An 80 g camera looks straight down from a moving head, and this part carries it. The mounting face is the front of a vertical aluminium web, 44 mm high and 10 mm thick; measure from that face and from its lower edge. Two motors stand against the web with 15 mm between them, from 45 mm below its lower edge to 38 mm above it, and reach 20 mm forward. Midway between them the web has two M3 threads, 8 and 20 mm above the edge. The camera is 29 mm square and 30 mm long, its top 2 mm below the web's lower edge and its back 21 mm in front of the face, midway between the motors. Its back has two M3 threads, 11 and 23 mm below the edge. The head starts and stops at about 10 m/s². One per machine, 200 a year.

The only way back from the camera to the web is the 15 mm slot between the motors. A plain bar 14 mm wide passes it with 0.5 mm on either side. It is 21 mm deep, which holds the camera's back 1 mm clear of the motors' fronts.

The camera's weight and the head's starts come to 0.8 N each, 1.1 N together, so a block of 6061-T6 does the job; a bent bracket in the same slot would be less stiff. 14 x 21 mm is no stock size, so the block is sawn from a larger bar, milled to that section and drilled.

It is 55 mm long. The upper 26 mm lie on the web, with two M3 screws driven from the front, above the camera where a key can reach them. The lower part hangs below the web, and the camera's two screws enter it from behind. All four holes run straight through, so one drilling set-up makes them.

The model, in FreeCAD:

```python
"""Camera post. The web's face lies at y = -42 and its lower edge at z = 160; the front looks to -y, and x = 0 is midway between the motors."""

import FreeCAD as App
import Part
from FreeCAD import Vector

FRONT = Vector(0, -1, 0)


def both(size, about=0):
    return about - size, about + size


def grid(xs, ys, zs):
    """All points with these coordinates; each is one number or several."""
    xs, ys, zs = (v if isinstance(v, (tuple, list)) else [v] for v in (xs, ys, zs))
    return [Vector(x, y, z) for x in xs for y in ys for z in zs]


CLEARANCE = {3: 3.4, 4: 4.5, 5: 5.5, 6: 6.6, 8: 9}
ROD_Y = -52
STATOR_W = 20
BRIDGE_FACE = ROD_Y + STATOR_W / 2
CAMERA_W = 29
CAMERA_HOLES = both(6)
EYE_Y, EYE_Z, EYE_POST_SCREWS = -77.5, 143, grid(0, BRIDGE_FACE, (168, 180))


def block(xs, ys, zs):
    size = [abs(b - a) for a, b in (xs, ys, zs)]
    return Part.makeBox(*size, Vector(min(xs), min(ys), min(zs)))


def pegs(d, points, way, length):
    return [Part.makeCylinder(d / 2, length, p, way) for p in points]


def clear(shape, m, points, way, depth):
    return shape.cut(pegs(CLEARANCE[m], points, way, depth))


def make_camera_post():
    face = EYE_Y + CAMERA_W / 2
    post = block(both(7), (face, BRIDGE_FACE), (EYE_Z - 12, EYE_POST_SCREWS[1].z + 6))
    return clear(post, 3, EYE_POST_SCREWS + grid(0, BRIDGE_FACE, [EYE_Z + z for z in CAMERA_HOLES]), FRONT, BRIDGE_FACE - face)


result = make_camera_post()
Part.show(result)
```
